We need a small pinion that runs loose on a fixed, ground steel pin of 1.2 mm and carries a wheel pressed on it.

Take the deck's thrust face as zero, heights upward. The gear above on the same pin starts at 2.65 mm, and yours must float a little between the two. The pressed-on wheel is brass, 0.8 mm thick with a 2.0 mm bore, and its underside must stand 0.15 mm up. Your teeth drive a steel wheel on a pin 5.15 mm away: 26 teeth, module 0.3, 20 degrees, shift -0.5, tip 8.15 mm, standing from 1.35 to 2.35 mm. Ratio 3.25.

It passes 7 mN m and turns at up to 9,300 rpm in light grease. The bore must still run freely once the wheel is on, and it is too small for us to grind. Plan for 100,000 a year.

At 9,300 rpm on a hard pin, wear decides, so the pinion is 16MnCr5, case-hardened after hobbing.

A ratio of 3.25 to 26 teeth gives 8. A shift of +0.65 keeps so few teeth from being undercut and brings the roots to 2.04 mm. The wheel's seat is ground to 2.03 mm, just under the roots, so the hob runs out over it and the ends of the teeth form the wheel's shoulder.

The seat is 0.9 mm long for a 0.8 mm wheel. The pinion's own end therefore rubs on the deck, 0.1 mm before the brass could. The teeth are 1.65 mm long and cover the driven wheel at both sides. In all it is 2.55 mm long, which leaves 0.1 mm to float.

The bore is broached to 1.23 mm before hardening. Its 0.03 mm of play allows for the 0.4 mm wall closing in when the wheel is pressed on.

The model, in CadQuery:

```python
"""First pinion. Zero is its own lower end, 0.05 mm above the deck's thrust face at mid-float; OUTPUT_WHEEL_Z and GEAR_ZS count from the bottom of the product's case."""

import math
import cadquery as cq

EDGE = 0.1
MODULE, PRESSURE_ANGLE = 0.3, 20  # the fast meshes would take module 0.2, but 0.3 is the finest hob
BACKLASH = 0.006  # off the pinions' teeth; the wheels give more, and the first one most, since little of its play reaches the gear train's output
PINION_TEETH = (8, 0.65, 3.28, BACKLASH)  # count, shift, tip diameter, backlash
PIN_A_D = 1.2
BORE_PLAY = 0.03
OUTPUT_WHEEL_Z = 28.2
FACES = (0.8, 1.0, 1.0, 2.0)
SEAT_D = 2.0
WHEEL_GAP, GEAR_FLOAT = 0.4, 0.05  # wheels that overlap stay 0.2 apart with all the float of both pins taken up
SEAT_PROUD = 0.1
SEAT_PRESS = 0.03
GEAR_ZS = [OUTPUT_WHEEL_Z - SEAT_PROUD - sum(face + WHEEL_GAP for face in FACES[k:]) for k in range(4)]


def polar(r, angle):
    return r * math.cos(angle), r * math.sin(angle)


def toothed(count, shift, tip_d, backlash):
    """An involute gear's outline, with a tooth on +x."""
    pressure = math.radians(PRESSURE_ANGLE)
    base, root, tip = MODULE * count * math.cos(pressure) / 2, MODULE * (count / 2 - 1.25 + shift), tip_d / 2
    thickness = MODULE * (math.pi / 2 + 2 * shift * math.tan(pressure)) - backlash
    pitch, start = 2 * math.pi / count, max(base, root)

    def half_angle(r):
        roll = math.acos(min(base / r, 1))
        return thickness / (MODULE * count) + math.tan(pressure) - pressure - math.tan(roll) + roll

    radii = [start + (tip - start) * (k / 4) ** 1.5 for k in range(5)]
    outline = cq.Workplane("XY").moveTo(*polar(root, -half_angle(start)))
    for k in range(count):
        middle = k * pitch
        if root < start:
            outline = outline.lineTo(*polar(start, middle - half_angle(start)))
        outline = (
            outline
            .spline([polar(r, middle - half_angle(r)) for r in radii[1:]], includeCurrent=True)
            .threePointArc(polar(tip, middle), polar(tip, middle + half_angle(tip)))
            .spline([polar(r, middle + half_angle(r)) for r in radii[-2::-1]], includeCurrent=True)
        )
        if root < start:
            outline = outline.lineTo(*polar(root, middle + half_angle(start)))
        outline = outline.threePointArc(polar(root, middle + pitch / 2), polar(root, middle + pitch - half_angle(start)))
    return outline.close()


# Case-hardened, with the wheel's seat ground. The bore is too small to grind, so it is sized by a broach before hardening
# Its play leaves room for the bore to close under the pressed-on wheel
shoulder = SEAT_PROUD + FACES[0]
top = GEAR_ZS[2] - GEAR_FLOAT - GEAR_ZS[0]
pinion = toothed(*PINION_TEETH).extrude(top - shoulder).translate((0, 0, shoulder))
result = (
    cq.Workplane("XY")
    .circle((SEAT_D + SEAT_PRESS) / 2)
    .extrude(shoulder)
    .faces("<Z")
    .chamfer(EDGE)
    .union(pinion)
    .faces(">Z")
    .workplane(origin=(0, 0, 0))
    .hole(PIN_A_D + BORE_PLAY)
)
```
